Please design the upright tube in which a sampling needle is rinsed. Two stand in the basin of a wash block, 20 mm apart, so the year's need is 300.

Heights count from the basin's floor. Each tube stands in a 1/4-28 flat-bottomed port, 8 mm deep with 6.5 mm of full thread. Fresh solvent enters through a 1.5 mm bore in the middle of the port's floor, at 20 ml/min. It must rise past the needle, spill over and run down into the basin, which is 14 mm wide. No solvent may creep out round the foot.

A cover closes the basin 30.5 mm up, with a 3 mm hole on each tube's axis. The needle is 0.72 mm thick and comes down through that hole to 1 mm below the basin's floor. At least 25 mm of it should be wetted.

The solvents are water, ethanol, methanol and acetonitrile. A technician should be able to take the tube out for cleaning with a common tool.

PEEK withstands all four solvents and takes a clean thread. The tube is sawn from 8 mm rod, turned and threaded at the foot, drilled from both ends, and slotted with a mill.

It is 37 mm long. Its flat foot, 5 mm across, seals on the port's floor. The full 8 mm diameter begins 12 mm up, 4 mm above the basin's floor, so the shoulder can't land first and hold the foot off its seat.

The top stands 29 mm above the basin's floor, 1.5 mm under the cover. A slot 2 mm wide and 2 mm deep crosses it. It takes a screwdriver, and it is also the overflow, which sets the liquid at 27 mm and wets 28 mm of needle.

The 3 mm bore matches the hole in the cover. Up to the slot it holds 7.07 × 35 = 247 mm³, which 20 ml/min (333 mm³/s) replaces in under a second.

The model, in OpenSCAD:

```openscad
// Well. Its foot is at z = 0, on the port's floor, 8 mm below the basin's floor.
// WELL_Z alone gives the heights of its ends above the bench.

$fn = 96;
eps = 0.01;

WELL_Z = [176, 213];
WELL_D = 8;
WELL_BORE = 3;

WELL_L = WELL_Z[1] - WELL_Z[0];
WELL_SLOT = 2;
WELL_THREAD = [2.7, 9.5];
WELL_FOOT = [
    [2.5, 0],
    [2.5, 2],
    [6.35 / 2, WELL_THREAD[0]],
    [6.35 / 2, 11],
    [WELL_D / 2, 12]
];

// Revolves a profile of [radius, z] about the z axis.
module turned(profile) {
    rotate_extrude()
        polygon(profile);
}

difference() {
    turned(concat([[0, 0]], WELL_FOOT, [[WELL_D / 2, WELL_L], [0, WELL_L]]));

    translate([0, 0, -eps])
        cylinder(d = WELL_BORE, h = WELL_L + 2 * eps);

    translate([-WELL_D, -WELL_SLOT / 2, WELL_L - WELL_SLOT])
        cube([2 * WELL_D, WELL_SLOT, WELL_SLOT + eps]);
}
```
